Two parallel rails, 430 mm apart between centres, lie on the concrete under a welding robot's stand and run on as a low frame. Design the rail; we need 900 a year.

Measure from its front end. Steel deck plates are welded on top from 0 to 300 and from 432 to 732 mm, with their undersides 150 mm above the floor. A cross tie is welded to the far end, at 1,426 mm. A lifting lug is welded to the outer side at 1,126 mm, and a thin pan to the inner side just above the floor. Screws through the decks come down 53 mm inside the rail's centreline and need 10 mm round their axes.

In a crash one rail takes 12 kN downwards through one deck. When the free end is lifted by the lugs, the 420 kg of robot and stand sit 366 mm from the front end, about which the frame tips. People handle the open ends before welding.

The rail must be 150 mm high and 1,426 mm long, straight, and easy to weld on three sides. Stock box section in S235 does that with two saw cuts. I take 150 × 50 mm with 4 mm walls; its inner side is 25 mm from the centreline, well clear of the screws.

Under the crash load the two walls below a 300 mm deck carry 12,000 / (2 × 4 × 300) = 5 N/mm².

Lifting is the bending case. The lugs take 420 × 9.81 × 366 / 1,126 = 1.34 kN, or 0.67 kN a rail, which gives 0.67 × 0.76 m = 0.51 kNm at the robot. The section modulus, less the rounded corners, is 52,000 mm³, so the stress is 10 N/mm². Stiffness and weldable walls matter more than strength here.

Both ends get a 0.5 mm chamfer, outside and in the bore, because sawn edges cut hands.

The part in FreeCAD (millimetres):

```python
"""Floor rail, drawn standing on its front end: z runs along it from there, and y is its height, from the middle of the section."""

import FreeCAD as App
import Part
from FreeCAD import Vector

DRESS = 0.5
DECK_Z = 168
DECK_T = 18
DECK_OUT = 366
RAIL_W = 50
RAIL_WALL = 4
RAIL_END = -1060
RAIL_H = DECK_Z - DECK_T


def rounded_bar(w, h, r, length):
    bar = Part.makeBox(w, h, length, Vector(-w / 2, -h / 2, 0))
    corners = [e for e in bar.Edges if abs(e.CenterOfMass.z - length / 2) < 1e-3]
    return bar.makeFillet(r, corners)


def box_tube(w, h, wall, r, length):
    outer = rounded_bar(w, h, r, length)
    inner = rounded_bar(w - 2 * wall, h - 2 * wall, r - wall, length)
    return outer.cut(inner)


RAIL_R = 6
RAIL_L = DECK_OUT - RAIL_END

blank = box_tube(RAIL_W, RAIL_H, RAIL_WALL, RAIL_R, RAIL_L)
end_edges = [e for e in blank.Edges
             if abs(e.CenterOfMass.z) < 1e-3 or abs(e.CenterOfMass.z - RAIL_L) < 1e-3]

result = blank.makeChamfer(DRESS, end_edges)
Part.show(result)
```
